- Holds one tail rotor blade and lets it change pitch from -15 to +25 degrees, at 6,650 rpm.
- Datum: the rotor shaft's axis; distances run out along the blade.
- A 5 mm axle carries two 5 x 11 x 5 bearings, at 7 to 12 and 19 to 24 mm, and a 5 x 11 x 4.5 thrust bearing at 14 to 18.5 mm. The axle's screw head ends at 27.5 mm.
- Blade: root 5 mm thick with a 7 mm end radius, bolt at 40 mm. Two flanged 6 mm bushes carry the bolt; their flanges seat 16 mm apart.
- The pitch link's M2 pin stands 13 mm from the blade's axis, towards the leading edge, on a face at 11 mm.
- Blade pull about 440 N (10 g at 90 mm).
- 120 a year.

The blade's pull must reach the thrust bearing inside the grip. I leave a 2 mm land between the inner bearing's seat and the long bore, with an 8 mm throat for the axle. The thrust bearing sits against it. The grip's own 14 g at 24 mm add 160 N to the blade's pull, and the bolt, nut and bushes, 4.4 g at 40 mm, another 85 N. These 690 N shear the land at 690 / (π × 11 × 2) = 10 MPa.

Beyond the land one 11 mm bore runs out to the end, so the thrust bearing, the outer bearing and the axle's screw go in from outside. It also hollows the fork, but about 60 mm² of metal is left beside the bolt, at 9 MPa: there the bolt, nut, bushes and the fork's tip add about 120 N to the blade's 440 N.

The fork is 5.4 mm wide for the 5 mm root and 15 mm deep. Flats 16 mm apart seat the bushes. The pin's lug is 4 mm thick and turned by 5 degrees, so it stands square in the middle of the pitch range.

I mill it in one piece from 7075, for strength in the M2 thread and the thin fork, and anodise it.

The part in build123d (millimetres):

```python
"""Tail grip. z = 0 is its inner end, 7 mm out from the rotor shaft's axis; the leading edge lies towards -y."""

import math
from collections import namedtuple
from build123d import *

X, Y, Z = Vector(1, 0, 0), Vector(0, 1, 0), Vector(0, 0, 1)
ON_BASE = (Align.CENTER, Align.CENTER, Align.MIN)
PITCH_OF = {2: 0.4, 2.5: 0.45, 3: 0.5, 4: 0.7, 5: 0.8, 6: 1, 8: 1.25, 10: 1.5}  # ISO 261 coarse
SUNK_HEAD = 6.7  # ISO 10642 M3
BEARINGS = {684: (4, 9, 4), 685: (5, 11, 5), 686: (6, 13, 5), 688: (8, 16, 5), 6000: (10, 26, 8), 6800: (10, 19, 5), 6901: (12, 24, 6), 6805: (25, 37, 7)}  # ISO 15: bore, outside, width
LEAD_IN = 0.3
TAP_DEPTH = 8
PRESS = 0.01
ROOT_PLAY = 0.4
TAIL_PITCH = 5
TAIL_GRIP_R = 7
TAIL_GRIP_D = 17
TAIL_GRIP_L = 40
TAIL_BOLT_R = 40
TAIL_ROOT_T = 5
CHEEK_BUSH_D = 6
TAIL_LAND = 2
TAIL_LUG_R = 13
TAIL_LUG_T = 4
Drilled = namedtuple("Drilled", "kind d at along depth through")


def tapped(d, at, along, depth=TAP_DEPTH, through=False):
    return Drilled("tap", d, Vector(at), Vector(along), depth, through)


def reamed(d, at, along, depth, through=True):
    return Drilled("ream", d, Vector(at), Vector(along), depth, through)


def place(at, z=Z, x=None):
    return Plane(Vector(at), x_dir=x, z_dir=Vector(z)).location


def half_section(*corners, edge=LEAD_IN, sharp=0):
    """The section of a turned part from (diameter, z) corners, with its square outside corners broken, but for those on the diameter that stays sharp."""
    points = [Vector(d / 2, 0, z) for d, z in corners]
    ring = list(zip(points[-1:] + points, points, points[1:] + points[:1]))
    sense, outline = sum(p.cross(q).Y for _, p, q in ring), []
    for before, p, after in ring:
        a, b = (p - before).normalized(), (after - p).normalized()
        broken = edge and 2 * p.X not in (0, sharp) and abs(a.dot(b)) < 0.01 and a.cross(b).Y * sense > 0 and min((p - before).length, (after - p).length) > 2.9 * edge
        outline += [p - a * edge, p + b * edge] if broken else [p]
    return Face(Wire.make_polygon(outline))


def drill(holes):
    """Cuts a list of holes into the part in hand. Blind ones end in the drill's point."""
    cutters = []
    for kind, d, at, along, depth, through in holes:
        core = d - PITCH_OF[d] if kind == "tap" else d
        deep = depth + (3 * PITCH_OF[d] if kind == "tap" else 1 if kind == "ream" else 0)
        sink = {"seat": LEAD_IN, "sunk": (SUNK_HEAD - d) / 2}.get(kind)
        mouth = [(0, -0.5), (d + 2 * sink, -0.5), (d + 2 * sink, 0), (d, sink)] if sink else [(0, -0.05), (d, -0.05)]
        end = [(0, depth)] if through or kind == "seat" else [(core, depth)] * (core < d) + [(core, deep), (0, deep + 0.18 * core)]
        cutters.append(place(at, along) * Solid.revolve(half_section(*mouth, *[(d, depth)] * (end[0][0] != d), *end, edge=0), 360, Axis.Z))
    add(cutters, mode=Mode.SUBTRACT)


def lever(a, b, radius_a, radius_b):
    """Two round ends and their common tangents."""
    a, b = Vector(*a), Vector(*b)
    along, turn = (b - a).normalized(), math.degrees(math.acos((radius_a - radius_b) / (b - a).length))
    left, right = along.rotate(Axis.Z, turn), along.rotate(Axis.Z, -turn)
    return Face(Wire([Edge.make_line(a + right * radius_a, b + right * radius_b), Edge.make_three_point_arc(b + right * radius_b, b + along * radius_b, b + left * radius_b),
                      Edge.make_line(b + left * radius_b, a + left * radius_a), Edge.make_three_point_arc(a + left * radius_a, a - along * radius_a, a + right * radius_a)]))


def grip_bore(bearing, land, through, length):
    """From the fork's end to the hub's: the long bore, the land that the blade's pull bears on, and the inner bearing's seat."""
    d, width = BEARINGS[bearing][1] - PRESS, BEARINGS[bearing][2]
    return (d, length), (d, width + land), (through, width + land), (through, width), (d, width), (d, 0)


TAIL_LUG = (-Y * TAIL_LUG_R).rotate(Axis.Z, TAIL_PITCH)  # square to the shaft in the middle of its travel
TAIL_GRIP_BOLT, TAIL_GRIP_FLAT, TAIL_GRIP_THROAT, TAIL_FORK, TAIL_FORK_W = TAIL_BOLT_R - TAIL_GRIP_R, 8, 8, 15, TAIL_ROOT_T + ROOT_PLAY
TAIL_GRIP_HOLES = [reamed(CHEEK_BUSH_D, (TAIL_GRIP_FLAT, 0, TAIL_GRIP_BOLT), -X, 2 * TAIL_GRIP_FLAT), tapped(2, TAIL_LUG, Z, TAIL_LUG_T, True)]

with BuildPart() as grip:  # z is the span, y the chord
    extrude(lever((0, 0), (TAIL_LUG.X, TAIL_LUG.Y), TAIL_GRIP_D / 2 + 0.5, 3), TAIL_LUG_T, dir=Z)
    Cylinder(TAIL_GRIP_D / 2, TAIL_GRIP_L, align=ON_BASE)
    revolve(half_section((0, 0), (0, TAIL_GRIP_L), *grip_bore(685, TAIL_LAND, TAIL_GRIP_THROAT, TAIL_GRIP_L), edge=0), Axis.Z, mode=Mode.SUBTRACT)
    with Locations((0, 0, TAIL_GRIP_L)):
        with GridLocations(2 * TAIL_GRIP_FLAT + 4, 0, 2, 1):
            Box(4, TAIL_GRIP_D, 26, mode=Mode.SUBTRACT)
        Box(TAIL_FORK_W, 2 * TAIL_GRIP_D, 2 * TAIL_FORK, mode=Mode.SUBTRACT)
    drill(TAIL_GRIP_HOLES)

result = grip.part
```
